Please design the single rear leg of a 22 kg unmanned helicopter that lands on grass and gravel. Forty a year.

It sits between two gusset plates whose inner faces are 54 mm apart, held by three M4 bolts running across. Take the top bolt as datum. The second is 22 mm forward and 47 mm down, the third 31 mm aft and 64 mm down. The leg then runs aft at 44 degrees below level to the foot, which begins 273 mm aft and 299 mm down; its socket face is 22 x 38 mm with 10 mm corners.

A 10 mm aluminium rod, 380 mm long, lies along the leg's axis. It is bonded in, crossed by the third bolt, and stands 14 mm out of the lower end to hold the foot.

The worst landing pushes up with 600 N at the sole, 296 mm aft and 331 mm down.

The load bends the leg in its upright plane, so depth matters more than width. I taper the section from 30 x 52 mm at the top to 22 x 38 mm at the foot. It is PA12, printed from powder, since the shape is hollow and tapered and the number small.

Two tapered cavities run beside the rod, from 15 mm across down to 9 mm. They save weight and open at the lower end, so loose powder comes out. Just below the bolts the hollow section has a modulus of about 5,800 mm³. The landing gives 600 × 254/5,800 ≈ 26 MPa in nylon alone, against roughly 45 MPa strength, and the rod takes some of it.

The rod's bore is drilled to 10.2 mm only on two lands, 82 mm at the top, of which the rod fills the lower 45 mm, and 20 mm at the foot. Between them it is 11.4 mm, so the rod slides in without scraping off its epoxy.

At the bolts, 12 mm bosses reach out to the full 54 mm, and the plates clamp on solid nylon.

The part in FreeCAD (millimetres):

```python
"""Rear leg."""

import math
import FreeCAD as App
import Part
from FreeCAD import Vector

X = Vector(1, 0, 0)
GAP, PLATE = 50, 2
OUTER = GAP / 2 + PLATE
SIDES = (1, -1)
GUSSET_LEG = ((200, 360), (178, 313), (231, 296))
REAR_LEG_AT, REAR_RAKE, REAR_LEG_L, REAR_TOP, REAR_ANKLE = Vector(0, 210, 315), 44, 366, (30, 52, 13), (22, 38, 10)
SPAR_D = 10
REAR_SPAR_L = 380
SPAR_LANDS = (45, 20)

REAR_WAY = Vector(0, math.cos(math.radians(REAR_RAKE)), -math.sin(math.radians(REAR_RAKE)))
ACROSS = REAR_WAY.cross(X)


def rounded_section(along, width, height, radius):
    """A rounded rectangle square to the leg's axis."""
    def point(u, v):
        return REAR_WAY * along + X * u + ACROSS * v

    x, y = width / 2, height / 2
    r = radius
    k = r * (1 - math.sqrt(0.5))
    return Part.Wire([
        Part.LineSegment(point(-x + r, -y), point(x - r, -y)).toShape(),
        Part.Arc(point(x - r, -y), point(x - k, -y + k), point(x, -y + r)).toShape(),
        Part.LineSegment(point(x, -y + r), point(x, y - r)).toShape(),
        Part.Arc(point(x, y - r), point(x - k, y - k), point(x - r, y)).toShape(),
        Part.LineSegment(point(x - r, y), point(-x + r, y)).toShape(),
        Part.Arc(point(-x + r, y), point(-x + k, y - k), point(-x, y - r)).toShape(),
        Part.LineSegment(point(-x, y - r), point(-x, -y + r)).toShape(),
        Part.Arc(point(-x, -y + r), point(-x + k, -y + k), point(-x + r, -y)).toShape(),
    ])


def taper_room(a, b, d_a, d_b):
    return Part.makeCone(d_a / 2, d_b / 2, (b - a).Length, a, b - a)


def make_rear_leg():
    """Its origin is the rod's upper end, on the leg's axis; Y runs aft and Z up. The top bolt, the brief's datum, lies at Y -10, Z 45."""
    bolts = [(y - REAR_LEG_AT.y, z - REAR_LEG_AT.z) for y, z in GUSSET_LEG]
    leg = Part.makeLoft([rounded_section(-18, *REAR_TOP), rounded_section(REAR_LEG_L, *REAR_ANKLE)], True, False)

    half = REAR_TOP[0] / 2 + 1
    corners = [Vector(-half, y, z) for y, z in bolts]
    gusset = Part.Face(Part.makePolygon(corners + corners[:1])).makeOffset2D(7).extrude(X * (2 * half))
    bosses = [Part.makeCylinder(6, 2 * OUTER, Vector(-OUTER, y, z), X) for y, z in bolts]
    leg = leg.fuse([gusset] + bosses).removeSplitter()

    # open at both ends, and wider between its two drilled lands
    cuts = [
        Part.makeCylinder((SPAR_D + 0.2) / 2, REAR_SPAR_L + 60, REAR_WAY * -60, REAR_WAY),
        Part.makeCylinder((SPAR_D + 1.4) / 2, REAR_LEG_L - sum(SPAR_LANDS), REAR_WAY * SPAR_LANDS[0], REAR_WAY),
    ]
    for s in SIDES:
        cuts.append(taper_room(REAR_WAY * 40 + ACROSS * (s * 15), REAR_WAY * (REAR_LEG_L + 1) + ACROSS * (s * 11.5), 15, 9))
    for y, z in bolts:
        cuts.append(Part.makeCylinder(4.2 / 2, 2 * OUTER, Vector(-OUTER, y, z), X))
    for tool in cuts:
        leg = leg.cut(tool)
    return leg.removeSplitter()


result = make_rear_leg()
Part.show(result)
```
